The nose leg of a 12 kg aircraft steers and is sprung. This piece is its upper half. Measure z upward from its lower end.

- It turns in a plain bearing, 10 mm bore with a 0.5 mm chamfer at each end, from z = 153.5 to 197.5, and must bear upward against the bearing's lower face.
- A steering arm with a 10 mm bore sits at z = 197.7 to 205.7; an M4 set screw at mid height, parallel to the wheels' axle, drives it.
- A piston, 7.92 mm across, slides in from below, 45 mm deep when extended, and moves 10 mm.
- A 3 mm cross pin in the piston, at z = 22 when extended, keeps the wheels in line and stops the piston from falling out. At full travel the piston's own shoulder meets the lower end.
- Spring above the piston: 7.4 mm across, 39 mm long as fitted.
- Load: 52 N rearward at the axle, 67 mm below z = 0.
- 40 a year; dusty tracks.

Bending is greatest where the strut enters its bearing: 52 N x 221 mm = 11.5 N m. The journal there is 9.92 mm across, which gives 120 MPa, about a quarter of what 7075-T6 stands. A sharp corner at the foot of the journal, 0.1 mm at best, would raise that about 2.6 times at every landing, to over 300 MPa. The 0.4 mm radius there holds it to about twice, 240 MPa, or half of what the alloy stands; the bearing's chamfer clears it. The alloy keeps the leg light and turns cleanly.

Below z = 153.5 the strut keeps the bar's 12 mm, and the step is the shoulder that bears on the block. An 8 mm bore, 84 mm deep, holds 45 mm of piston and 39 mm of spring and leaves a 2 mm wall. It ends well below the journal, which stays solid.

The pin runs in a slot through both walls, 3.1 mm wide and 13.6 mm long. Its lower end is the stop when the leg is extended; at the top 0.6 mm stays free, so the piston's shoulder takes the blow and not the pin. With the wheels straight, the slots lie at the sides, where rearward drag bends the wall least.

A flat near the top, about 0.8 mm deep, gives the set screw its seat. Slots and flat are milled after turning.

The part in CadQuery (millimetres):

```python
"""Nose strut. z = 0 is its lower end."""

import cadquery as cq

PLY = 3
FLOOR_Z = -16
STRUT_D = 12
STRUT_FOOT_Z = -166
STRUT_TRAVEL = 10
STRUT_BORE, STRUT_BORE_DEPTH, STRUT_PIN_D, STRUT_PIN_UP = 8, 84, 3, 22
RUN = 0.08
JOURNAL_D, JOURNAL_FLAT = 10, 0.8
JOURNAL_FOOT_R = 0.4  # clears the bearing's 0.5 chamfer
BEARING_Z = FLOOR_Z + PLY + 0.5
BEARING_SIZE = (50, 22, 44)
TILLER_T = 8
TILLER_Z = BEARING_Z + BEARING_SIZE[2] + 0.2

STRUT_SHOULDER, STRUT_LENGTH = BEARING_Z - STRUT_FOOT_Z, round(TILLER_Z + TILLER_T - STRUT_FOOT_Z + 0.5)
STRUT_SLOT, STRUT_SLOT_AT, STRUT_SLOT_RUN = STRUT_PIN_D + 0.1, STRUT_PIN_UP + STRUT_TRAVEL / 2 + 0.3, STRUT_TRAVEL + 0.5

strut = (
    cq.Workplane("XY")
    .circle(STRUT_D / 2)
    .extrude(STRUT_SHOULDER)
    .faces(">Z")
    .workplane()
    .circle((JOURNAL_D - RUN) / 2)
    .extrude(STRUT_LENGTH - STRUT_SHOULDER)
    .faces("|Z")
    .faces(">Z[-2]")
    .edges(cq.selectors.RadiusNthSelector(0))
    .fillet(JOURNAL_FOOT_R)
    .faces("<Z")
    .workplane()
    .hole(STRUT_BORE, STRUT_BORE_DEPTH)
    .faces("<Z or >Z")
    .edges()
    .chamfer(0.5)
)

slot = (
    cq.Workplane("YZ")
    .center(0, STRUT_SLOT_AT)
    .slot2D(STRUT_SLOT_RUN + STRUT_SLOT, STRUT_SLOT, 90)
    .extrude(STRUT_D, both=True)
)

flat = cq.Workplane("XY", origin=(JOURNAL_D / 2 - JOURNAL_FLAT, -STRUT_D, STRUT_LENGTH - TILLER_T)).box(
    STRUT_D, 2 * STRUT_D, TILLER_T, centered=False
)

result = strut.cut(slot).cut(flat)
```
